Please design the foot section of an ankle brace, 20 a year, each to its wearer's foot. Measure from the ankle axis, 85 mm above the sole. It sits between foot and shoe, up to the ball of the foot 160 mm ahead; the shoe is 77 mm wide inside at the heel, 90 at the waist and 105 at the ball. A 1.5 mm metal strip, bonded in, takes the bending. Its inner face is 51.6 mm either side of centre at the ankle, and it closes round behind the heel at 142 mm. Flanged sleeves, 7.4 mm across (flange 8.8), pass through to the strip on the axis and 19 and 28 mm from it, on lines 12 degrees below rearward and 12 degrees forward of straight down. An M5 eye bolt stands 152 mm behind the axis, leaning 22 degrees forward, on a 10 × 4 mm thrust bearing. It pulls upward with 255 N, and with up to 320 N in a crouch, where an overload slide gives way. Expect sweat.

The shape follows one foot and one shoe, and 20 a year pay for no mould, so I print it in PA12 powder. The sole is only 1.2 to 2.3 mm thick to leave room in the shoe, and the sides flare out above it to reach the strip.

The strip drops in from above onto a ledge, with a 0.2 mm gap for epoxy. Lips at the toe and behind the ankle turn the ledge into a groove, so shape as well as glue holds it there. Outside the strip the ears are 1.6 mm thick, with 7.8 mm holes and spot faces for the sleeves.

Two arms run back to the eye bolt. They are hollow with 1.3 mm walls, and the strip closes their open side. The tip is solid and reaches under the strip and up its inner face, so the bolt's pull presses nylon against the strip's edge and does not peel the bond. The thrust bearing bears on about 55 mm²: 320 / 55 = 5.8 MPa.

The model, in build123d:

```python
"""Foot frame, about the ankle axis; the toes point to -X. The foot truss is the metal strip, and the leaves are those of the ankle hinge inside it."""

from math import atan2, cos, degrees, hypot, radians, sin
from build123d import *

ANKLE_Z = 85  # ankle axis above the sole
LEAN = 9  # the shank stands this far forward: 5 degrees toes up from the wearer's neutral
BOND = 0.2  # the epoxy's line between metal and a sintered face
M5_CLEAR = 5.5
LEAF_T = 3
LOWER_Y = 43.5  # inner face of the lower leaf: 5 clear of each ankle bone
UPPER_Y = LOWER_Y + LEAF_T + 0.2
BUSH_FLANGE_T = 1
WASHER_T = 0.8
WASHER_Y = UPPER_Y + LEAF_T + BUSH_FLANGE_T + 0.1  # the bush's flange runs on a washer
EAR_Y = WASHER_Y + WASHER_T  # inner face of the foot truss
EAR_T = 1.6
FOOT_TRUSS_T = 1.5
SLEEVE_D = 7.4
SLEEVE_FLANGE_D = 8.8
SLEEVE_FLANGE_T = 0.5
SLEEVE_HOLE_D, SPOT_D, SPOT_UNDER = SLEEVE_D + 2 * BOND, SLEEVE_FLANGE_D + 0.6, SLEEVE_FLANGE_T + BOND  # the flange is bedded in epoxy on a spot face
EAR_SLEEVE_L = BOND + EAR_T + SLEEVE_FLANGE_T
HEAD_Y = EAR_Y + FOOT_TRUSS_T + EAR_SLEEVE_L
SCREWS_AT = (19, 28)  # the sleeves, from the ankle axis, along the lever and down the ear
LEAF_DROOP = 12  # the lower leaf's arms are turned down and forward by this angle
FOOT_ROWS = [  # x, underside over the floor, half width at the sole and at the wall, z at which the wall has flared out to the truss; thickness of sole, wall, flare and rim
    (-170, 2, 50, 56, -73, 1.3, 2, 2, 2), (-145, 0, 49, 54, -75, 1.6, 3.9, 4.7, 4.5), (-120, 1, 46.5, 51, -75, 1.5, 3.4, 4.4, 4.7),
    (-95, 4, 44, 47.5, -72, 1.2, 1.7, 2.8, 3.6), (-70, 5, 40, 44, -65, 1.2, 1.6, 2.6, 3.6), (-45, 4, 37, 41.5, -53.5, 1.2, 1.6, 2.8, 3.8),
    (-20, 2, 34, 39.5, -40, 1.3, 1.6, 3.2, 4.6), (2, 0.3, 33, 38.5, -35, 1.9, 2, 4, 7), (20, 0.3, 32, 38, -32, 2.2, 2.4, 5, 8),
    (34, 1.5, 28, 35, -30, 2.3, 2.6, 5, 8), (45, 6, 21, 28, -30, 1.8, 2, 3.4, 7), (53, 15, 12, 20, -28, 1.6, 1.6, 1.8, 6), (58, 28, 7, 13, -24, 1.4, 1.4, 1.4, 6)]
WAIST_X, WAIST_RUN = -11, 18  # ahead of the hinge the truss turns in, runs straight, and turns out again round the foot's waist
WAIST_IN, WAIST_IN_R, WAIST_OUT, WAIST_OUT_R = 16, 25, 23, 100
EAR_TOP, EAR_REAR = 7.5, 13
FOOT_FRONT_EDGE = [(-15, EAR_TOP), (-24, -4), (-36, -28), (-56, -45), (-85, -54), (-118, -65), (-134, -74), (-148, -79), (-166, -80)]  # x, z
FOOT_REAR_EDGE = [(48, -26.5), (43, -29.5), (40.5, -37), (45, -49), (57, -62)]  # it runs out of the lever's underside in a round
TOE_X, TOE_R = -160, 85  # the sole plate ends under the ball of the foot
FOOT_TRUSS_EDGE = [(-136, -77.5), (-118, -74.5), (-95, -68.5), (-70, -62.5), (-45, -51), (-20, -37), (2, -32), (20, -28), (38, -25.5)]  # its lower edge, which stands on a ledge
TOE_LIP = [(-140, -84), (-112, -76), (-121, -62), (-140, -62)]
EAR_LIP = [(4, -36), (53, -29), (42, -18), (10, -23)]
LIP_T, CLASP_X, CLASP_T, CLASP_LEDGE = 2, 124, 2, 4
LEVER = 152  # ankle axis to the eye bolt
LEVER_Z = 2  # the eye bolt's origin, just above the middle of the lever's tip
LEVER_ROOT, LEVER_R, LEVER_TURN, LEVER_TIP_R = 35, 130, 31, 16  # in plan, the truss's inner face: a bow, a straight and the tip
LEVER_ROWS = [  # run along the truss from the root, bottom, top, thickness
    (-27, -22, 5, 1), (0, -27, 6.5, 5), (28, -25, 6, 9), (55, -23, 7, 11.5), (80, -20.5, 9, 13), (100, -17, 9.5, 14), (114, -11.5, 9.5, 16), (124, -9.5, 9.5, 17.5)]
LEVER_WALL, LEVER_HOLLOW, LEVER_LAND = 1.3, (8, 104), 6  # the arms are hollow between these runs, and the truss closes them
EYE_SEAT, THRUST_SEAT = 6, -3.5
EYE_COLLAR_D = 8
THRUST_D, THRUST_T = 10, 4  # thrust ball bearing F5-10M, 5 x 10 x 4
NUT_SPOT_D = 13
CORD_D = 2  # four aramid strands of 0.97
CORD_R = 12.5  # a spring, and from its upper end the cord, run up from the eye bolt to a pulley of this winding radius, which hangs behind the calf
HANGER = (-CORD_R, 31.5)
HANGER_X, HANGER_Z = 73.5, 307  # where the pulley's housing hangs, from the ankle axis along the lower leg
DEAD_Z = 6.2
GROOVE_Z = DEAD_Z + CORD_D
HANGER_PLANE = Plane((HANGER_X, 0, HANGER_Z), x_dir=(0, 1, 0), z_dir=(1, 0, 0))
CLUTCH_ON_SHANK = HANGER_PLANE.location * Pos(-HANGER[0], -HANGER[1])
CORD_LEAVES = (-CORD_R, 0, GROOVE_Z)
CORD_LINE = (Rot(0, -LEAN, 0) * CLUTCH_ON_SHANK * Pos(CORD_LEAVES)).position - Vector(LEVER, 0, LEVER_Z)
EYE_PLANE = Plane(Pos(LEVER, 0, LEVER_Z) * Rot(0, degrees(atan2(CORD_LINE.X, CORD_LINE.Z)), 0))


def polar(radius, angle):
    return Vector(radius * cos(radians(angle)), radius * sin(radians(angle)))


def hinge_plane(side, y):
    """A plane across the ankle axis that faces outward; its Y is up."""
    return Plane((0, side * y, 0), x_dir=(-side, 0, 0), z_dir=(0, side, 0))


def faired(points, closed=False):
    """A spline through points; all sections of one loft share its knots."""
    return Edge.make_spline([Vector(p) for p in points], periodic=closed, parameters=list(range(len(points) + closed)))


def between(rows, count):
    """Rows at even steps on a fair curve through the given ones, each with its rates of change."""
    steps = [max(abs(v - u) for u, v in zip(a, b)) for a, b in zip(rows, rows[1:])]
    rates = [[(v - u) / h for u, v in zip(a, b)] for a, b, h in zip(rows, rows[1:], steps)]
    slopes = [rates[0], *([2 * p * q / (p + q) if p * q > 0 else 0 for p, q in zip(a, b)] for a, b in zip(rates, rates[1:])), rates[-1]]
    out = []
    for i in range(count):
        run, k = i * sum(steps) / (count - 1), 0
        while k < len(steps) - 1 and run > steps[k]:
            run, k = run - steps[k], k + 1
        t, h = run / steps[k], steps[k]
        row = [(1 - t) ** 2 * ((1 + 2 * t) * a + t * h * p) + t * t * ((3 - 2 * t) * b + (t - 1) * h * q) for a, b, p, q in zip(rows[k], rows[k + 1], slopes[k], slopes[k + 1])]
        out.append((row, [p + (q - p) * t for p, q in zip(slopes[k], slopes[k + 1])]))
    return out


LEVER_BOW = radians(LEVER_TURN) * LEVER_R
LEVER_STRAIGHT = (EAR_Y - LEVER_R + (LEVER_R - LEVER_TIP_R) * cos(radians(LEVER_TURN))) / sin(radians(LEVER_TURN))
LEVER_RUN = LEVER_BOW + LEVER_STRAIGHT + radians(90 - LEVER_TURN) * LEVER_TIP_R


def on_lever(run, out=0):
    """A place in plan on the foot truss's inner face, or so far outside it, and the angle by which it has turned in."""
    bow = degrees(min(max(run, 0), LEVER_BOW) / LEVER_R)
    straight = min(run, 0) + min(max(run - LEVER_BOW, 0), LEVER_STRAIGHT)
    turn = bow + degrees(max(run - LEVER_BOW - LEVER_STRAIGHT, 0) / LEVER_TIP_R)
    centre = Vector(LEVER_ROOT, EAR_Y - LEVER_R) + polar(LEVER_R - LEVER_TIP_R, 90 - bow) + polar(straight, -bow)
    return centre + polar(LEVER_TIP_R + out, 90 - turn), turn


WAIST_RUNS = [radians(WAIST_IN) * WAIST_IN_R, WAIST_RUN, radians(WAIST_OUT) * WAIST_OUT_R]


def on_waist(run, out=0):
    """The same ahead of the hinge, with the run measured forward from WAIST_X."""
    first, straight, second = (min(max(run - sum(WAIST_RUNS[:k]), 0), length) for k, length in enumerate(WAIST_RUNS))
    turned_in = degrees(first / WAIST_IN_R)
    turn = turned_in - degrees(second / WAIST_OUT_R)
    centre = Vector(WAIST_X, EAR_Y - WAIST_IN_R) + polar(WAIST_IN_R + WAIST_OUT_R, 90 + turned_in) + polar(straight, 180 + turned_in)
    return centre + polar(WAIST_OUT_R - out, 270 + turn) + polar(run - first - straight - second, 180 + turn), turn


def rim_y(x):
    """The shell's half width over the foot truss."""
    run = 0
    for _ in range(4):
        at, _ = on_waist(run, FOOT_TRUSS_T + BOND + EAR_T)
        run += at.X - x
    return at.Y


def lever_plan(out):
    """All that lies inside the foot truss's inner face, or inside a line so far outside it."""
    root, bow, bowed, straight, tip = (on_lever(run, out)[0] for run in (0, LEVER_BOW / 2, LEVER_BOW, LEVER_BOW + LEVER_STRAIGHT, LEVER_RUN))
    inward, outward = ([on_waist(sum(WAIST_RUNS[:k]) + share * WAIST_RUNS[k], out)[0] for share in (0, 0.5, 1)] for k in (0, 2))
    toe, _ = on_waist(WAIST_X - TOE_X, out)
    with BuildSketch() as plan:
        with BuildLine():
            Line(toe, outward[2])
            ThreePointArc(outward)
            Line(outward[0], inward[2])
            ThreePointArc(inward)
            Line(inward[0], root)
            ThreePointArc(root, bow, bowed)
            Line(bowed, straight)
            mirror(about=Plane.XZ)
            ThreePointArc(straight, tip, (straight.X, -straight.Y))
            Line(toe, (toe.X, -toe.Y))
        make_face()
    return plan.sketch


def foot_section(row, slopes, inside):
    """A section across the foot: the outer face of the shell, or the room inside it. A flat sole, a round corner, an upright wall, and a thick flare up to the truss."""
    x, rise, sole, wall, upright, *thick = row
    z, top, rim = rise - ANKLE_Z, EAR_TOP + 5, rim_y(x)
    heights, flare, lip = [z + share * (upright - z) for share in (0, 0.2, 0.55, 0.8)], wall + 0.2 * (rim - wall), rim
    if inside:
        under, beside = thick[0] * hypot(1, slopes[1]), hypot(1, slopes[3])
        sole, wall, flare, rim = sole - thick[1] * beside, wall - thick[1] * beside, flare - thick[2] * beside, rim - thick[3]
        lip -= min(thick[3], EAR_T + FOOT_TRUSS_T + 2 * BOND + LIP_T)
        heights, upright, top = [h + share * under for h, share in zip(heights, (1, 0.8, 0.5, 0.4))], upright + 0.3 * under, top + 1
    half = [*[(share * sole, heights[0]) for share in (0.3, 0.7, 1)], (wall, heights[1]), (wall, heights[2]), (flare, heights[3]), (rim, upright), *[(lip, upright + step) for step in (5, 12)], (lip, top)]
    poles = [*[(-y, h) for y, h in half[::-1]], *half]
    with BuildSketch(Plane.YZ.offset(x)) as section:
        with BuildLine():
            BSpline(poles, knots=[0, 0, 0, *range(len(poles) - 2), *[len(poles) - 3] * 3], degree=3)
            Line(poles[-1], poles[0])
        make_face()
    return section.sketch


def lever_section(side, run, bottom, top, thick, wall=0):
    """A full oval across an arm of the heel lever, or the room inside it; the truss cuts it to a D."""
    at, turn = on_lever(run, FOOT_TRUSS_T + 0.2 * thick)
    way = polar(1, -turn if side > 0 else turn - 180)
    wide, high = 0.8 * thick - wall, (top - bottom) / 2 - wall
    oval = [(cos(radians(a)), sin(radians(a))) for a in range(180, 540, 30)]
    with BuildSketch(Plane((at.X, side * at.Y, (bottom + top) / 2), x_dir=(-way.Y, way.X, 0), z_dir=way)) as section:
        with BuildLine():
            add(faired([(wide * c * (1 + 0.2 * s * s), high * s * (1 + 0.1 * c * c)) for c, s in oval], closed=True))
        make_face()
    return section.sketch


def lever_stations(count):
    """The arm's rows at even steps, the last one on the middle of the tip."""
    rows = [row for row, _ in between(LEVER_ROWS, count)]
    return [*rows[:-1], (LEVER_RUN, *rows[-1][1:])]


def lever_edges(inset):
    """The lower and the upper edge of an arm's flat side, as x and z."""
    return [[(on_lever(row[0], FOOT_TRUSS_T)[0].X, row[k] + way * inset) for row in LEVER_ROWS[2:-1]] for k, way in ((1, 1), (2, -1))]


def foot_truss_bed(play=0):
    """All that lies over the foot truss's lower edge and behind its toe end, seen from the side."""
    lower = [(x, z + (CLASP_LEDGE if x > CLASP_X else 0.8)) for x, z in lever_edges(0)[0]]
    toe = FOOT_TRUSS_EDGE[0][0] - play
    with BuildSketch(Plane.XZ) as outline:
        with BuildLine():
            edge = Spline(*[(x - play * (x < WAIST_X), z - play) for x, z in (*FOOT_TRUSS_EDGE, *lower)])
            Polyline(edge @ 1, (LEVER, lower[-1][1] + 2 - play), (LEVER, 2 * EAR_TOP), (toe, 2 * EAR_TOP), edge @ 0)
        make_face()
    return outline.sketch


def lower_screws(side):
    """The lower leaf's four screws in a hinge plane."""
    return [Vector(-side * p.X, p.Y) for arm in (0, -90) for p in (polar(r, arm - LEAF_DROOP) for r in SCREWS_AT)]


def make_lever():
    """The heel lever's shell: two hollow arms and a solid tip."""
    arm, hollow = lever_stations(17), [row for row in lever_stations(33) if LEVER_HOLLOW[0] < row[0] < LEVER_HOLLOW[1]][::2]
    arms = [lever_section(1, *row) for row in arm] + [lever_section(-1, *row) for row in arm[-2::-1]]
    rooms = [[lever_section(side, *row, LEVER_WALL) for row in hollow] for side in (-1, 1)]
    face, lands, clasp = (lever_plan(out) for out in (FOOT_TRUSS_T + BOND, FOOT_TRUSS_T + BOND + 1, -BOND - CLASP_T))
    lower, upper = lever_edges(LEVER_LAND + 0.8)
    with BuildPart() as room:
        for sections in rooms:
            loft(sections)
        with BuildPart(mode=Mode.SUBTRACT):  # a land is left along each edge, for the bond
            extrude(lands, amount=ANKLE_Z, both=True)
            with BuildSketch(Plane.XZ):
                Polygon((LEVER_ROOT, lower[0][1] - 2), *lower, *upper[::-1], (LEVER_ROOT, upper[0][1]), align=None)
            extrude(amount=2 * HEAD_Y, both=True, mode=Mode.SUBTRACT)
    with BuildPart() as lever:
        loft(arms)
        with BuildSketch():  # the tip reaches under the truss and up its inner face: the eye bolt pulls it against the truss's edge
            add(face)
            with Locations((CLASP_X, 0)):
                Rectangle(LEVER, LEVER, align=(Align.MIN, Align.CENTER), mode=Mode.SUBTRACT)
            add(clasp)
        extrude(amount=ANKLE_Z, both=True, mode=Mode.SUBTRACT)
        add(room.part, mode=Mode.SUBTRACT)
    return lever.part


def screw_pads(holes, width):
    """A pad or a spot face under each pair of screws."""
    with BuildSketch() as pads:
        for near, far in zip(holes[::2], holes[1::2]):
            SlotCenterPoint((Vector(near) + Vector(far)) / 2, far, width)
    return pads.sketch


outer, room = ([foot_section(row, [r / rates[0] for r in rates], inside) for row, rates in between(FOOT_ROWS, 30)] for inside in (False, True))
lever, face, inner_face, ledge = make_lever(), lever_plan(FOOT_TRUSS_T + BOND), lever_plan(-BOND), foot_truss_bed(BOND)
spots = {side: screw_pads(lower_screws(side), SPOT_D) for side in (-1, 1)}
with BuildPart() as lips:
    with BuildSketch(Plane.XZ):
        for lip in (TOE_LIP, EAR_LIP):
            Polygon(*lip, align=None)
        with Locations((CLASP_X - 1, 0)):
            Rectangle(LEVER, ANKLE_Z, align=(Align.MIN, Align.CENTER))
    extrude(amount=2 * HEAD_Y, both=True)
    extrude(inner_face, amount=ANKLE_Z, both=True, mode=Mode.INTERSECT)
with BuildPart() as bed:
    extrude(face, amount=ANKLE_Z, both=True)
    extrude(ledge, amount=2 * HEAD_Y, both=True, mode=Mode.INTERSECT)
    add(lips.part, mode=Mode.SUBTRACT)
with BuildPart() as frame:
    loft(outer)
    loft(room, mode=Mode.SUBTRACT)
    with BuildSketch(Plane.XZ) as trim:
        with BuildLine():
            Spline(FOOT_FRONT_EDGE)
            Spline(FOOT_REAR_EDGE)
            Polyline(FOOT_FRONT_EDGE[-1], *[(edge[-1][0], -ANKLE_Z - 5) for edge in (FOOT_FRONT_EDGE, FOOT_REAR_EDGE)], FOOT_REAR_EDGE[-1])
            Polyline(FOOT_REAR_EDGE[0], (FOOT_REAR_EDGE[0][0], -12), (SCREWS_AT[1] + 4, 4.5), (EAR_REAR, EAR_TOP), FOOT_FRONT_EDGE[0])
        make_face()
        fillet(trim.vertices().filter_by(lambda v: v.Y > 0), 8)
    extrude(amount=2 * HEAD_Y, both=True, mode=Mode.INTERSECT)
    with BuildSketch():  # the rounded end under the ball of the foot
        with Locations((TOE_X + TOE_R, 0)):
            Circle(TOE_R)
            Rectangle(2 * LEVER, 2 * TOE_R + 10, align=(Align.MIN, Align.CENTER))
    extrude(amount=2 * ANKLE_Z, both=True, mode=Mode.INTERSECT)
    add(lever)
    add(bed.part, mode=Mode.SUBTRACT)  # the truss is lowered into it
    for side in (-1, 1):
        seat = hinge_plane(side, HEAD_Y - SPOT_UNDER)
        extrude(seat * spots[side], amount=6, mode=Mode.SUBTRACT)
        with Locations(seat):
            Cylinder(SPOT_D / 2, 6, align=(Align.CENTER, Align.CENTER, Align.MIN), mode=Mode.SUBTRACT)
            with Locations((0, 0), *lower_screws(side)):
                Hole(SLEEVE_HOLE_D / 2, EAR_SLEEVE_L)
    with Locations(EYE_PLANE):
        Cylinder(M5_CLEAR / 2, 40, mode=Mode.SUBTRACT)
        with Locations((0, 0, EYE_SEAT)):
            Cylinder(EYE_COLLAR_D / 2 + 1.5, 8, align=(Align.CENTER, Align.CENTER, Align.MIN), mode=Mode.SUBTRACT)
        with Locations((0, 0, THRUST_SEAT)):
            Cylinder(THRUST_D / 2 + 0.2, 20, align=(Align.CENTER, Align.CENTER, Align.MAX), mode=Mode.SUBTRACT)
        with Locations((0, 0, THRUST_SEAT - THRUST_T)):
            Cylinder(NUT_SPOT_D / 2, 20, align=(Align.CENTER, Align.CENTER, Align.MAX), mode=Mode.SUBTRACT)

result = frame.part
```
